On a short circuit, this part pulls a steel latch open by the magnetism of the current itself, in one pole of a breaker.

- Datum: a shelf in the case (height 0) and two 2.2 mm pegs, 4.6 mm above it, in side walls 9.7 mm apart. The shelf runs from 11 mm behind the pegs to 10 mm in front.
- The current flows in a strip 6.4 mm wide, from 3.4 to 4.9 mm above the shelf. Its rear end bends down by up to 2.1 mm. A hook that also pulls the latch is welded on top of this end; its foot, 0.8 mm thick, reaches to 9.8 mm behind the pegs.
- The latch is a steel plate, 1.0 mm thick and 9.3 mm wide. It pivots 21 mm in front of the pegs and 10.7 mm up, lies level at rest and swings 6 degrees down.
- A spring holds it up with about 10 N mm.
- The latch holds the cradle, the sprung lever that opens the contacts, by the back edge of a window of 8.5 × 3.6 mm. The cradle presses there with 6.7 N, 25.5 mm behind the pivot. At a friction of 0.15 that holds the latch with another 26 N mm.
- It must release below 700 A but ignore 300 A starting currents.
- 1.2 million a year.

A steel U round the strip, open toward the latch, gathers the strip's field and closes it through the plate. It is 1.0 mm mild steel, 9.3 mm wide outside, so the strip has 0.45 mm on each side. The strip can bend without touching the floor of the U.

The leg edges are turned inward to pole faces on the 6 degree slope of the pulled latch, which then lies flat along them.

Plain edges of 22 × 1 mm would be too small. At rest their mean gap is 2.2 mm, and at 570 A the field there is about μ₀I/2g = 0.16 T. On the two edges that pulls with 0.5 N, 21 mm from the pivot: 10 N mm, just what the spring holds. But spring and friction together hold 36 N mm. Plain edges would release only at about 570 × √3.6 = 1,080 A, and miss the 700 A by 380 A.

So the faces are 3.5 mm wide and 20 mm long. They begin 2 mm ahead of the legs' rear ends, clear of the hook's foot; behind them the legs are cut 2 mm lower, so that the bend doesn't tear. The outer 1.5 mm of each face is the round of the bend, and counts for about four fifths. Less what lies under the latch's window, the two faces have 117 mm², at a mean gap of 2.1 mm and 20 mm from the pivot. At 570 A they pull with 1.35 N, or 27 N mm, so the yoke releases at about 570 × √(36/27) = 660 A. That leaves room for a friction of up to 0.18. At 300 A it pulls with 7.5 N mm, about a fifth of the hold.

The faces leave only 2.3 mm between them, so the yoke slides onto the strip from the rear. The hook's designer is asked to have the hook welded after that, with the yoke pushed forward out of the electrodes' way.

Each leg has a 2.4 mm hole for its peg. It lies less than 1 mm from the bend of the face, so it is pierced after that bend is made. The yoke comes off a progressive die, where its legs close round a core that draws out endways, and is zinc plated.

CAD program (CadQuery, mm):

```python
"""Magnet yoke. X runs to the front from the pegs, Y up from the yoke's underside, 0.1 above the shelf.

LATCH_AT and YOKE_AT are places in the case; only their difference counts here.
"""

import math

import cadquery as cq

PITCH = 12.7
WALL = 1.5
SIDE = PITCH / 2
ROOM = SIDE - WALL
INNER = ROOM - 0.2  # half width of what moves between the walls
LATCH_AT = (54, 33.8)
LATCH_T = 1.0
LATCH_SWING = 6
YOKE_AT, YOKE_L, YOKE_T = (33, 23.2), 22, 1.0  # pulls the latch from about 660 A, against spring and friction
BEND = 0.5  # inner radius
FACE_W = 3.5  # pole faces: the leg edges, turned inward over the strip
RELIEF = 2.0  # notch behind the faces, for their bend and the hook's foot
PEG_HOLE = 2.4
PEG_UP = 4.5


def leg_top(x):
    """Height of the pulled latch's underside over the yoke."""
    swing = math.radians(LATCH_SWING)
    pivot_x, pivot_y = LATCH_AT[0] - YOKE_AT[0], LATCH_AT[1] - YOKE_AT[1]
    return pivot_y + (x - pivot_x) * math.tan(swing) - (LATCH_T / 2 + 0.02) / math.cos(swing)


# Its legs end where the pulled latch lies on them
end = YOKE_L / 2
yoke = (
    cq.Workplane("XY")
    .polyline([(-end, 0), (end, 0), (end, leg_top(end)), (-end, leg_top(-end))])
    .close()
    .extrude(INNER, both=True)
    .edges("not (|Y or |Z)")
    .fillet(BEND + YOKE_T)
)

# Hollow from end to end for the strip, its outside on y = 0
face_t = YOKE_T / math.cos(math.radians(LATCH_SWING))  # upright thickness of the sloping faces
channel = (
    cq.Workplane("XY")
    .polyline([(-end, YOKE_T), (end, YOKE_T), (end, leg_top(end) - face_t), (-end, leg_top(-end) - face_t)])
    .close()
    .extrude(INNER - YOKE_T, both=True)
    .edges("not (|Y or |Z)")
    .fillet(BEND)
)

# Open toward +y between the pole faces and behind them
height = LATCH_AT[1] - YOKE_AT[1]
mouth = cq.Workplane("XY", origin=(0, PEG_UP, 0)).box(
    YOKE_L, height, 2 * (INNER - FACE_W), centered=(True, False, True)
)
relief = cq.Workplane("XY", origin=(-end, leg_top(-end) - RELIEF, 0)).box(
    RELIEF, height, 2 * SIDE, centered=(False, False, True)
)
peg_hole = cq.Workplane("XY").center(0, PEG_UP).circle(PEG_HOLE / 2).extrude(SIDE, both=True)

result = yoke.cut(channel).cut(mouth).cut(relief).cut(peg_hole)
```
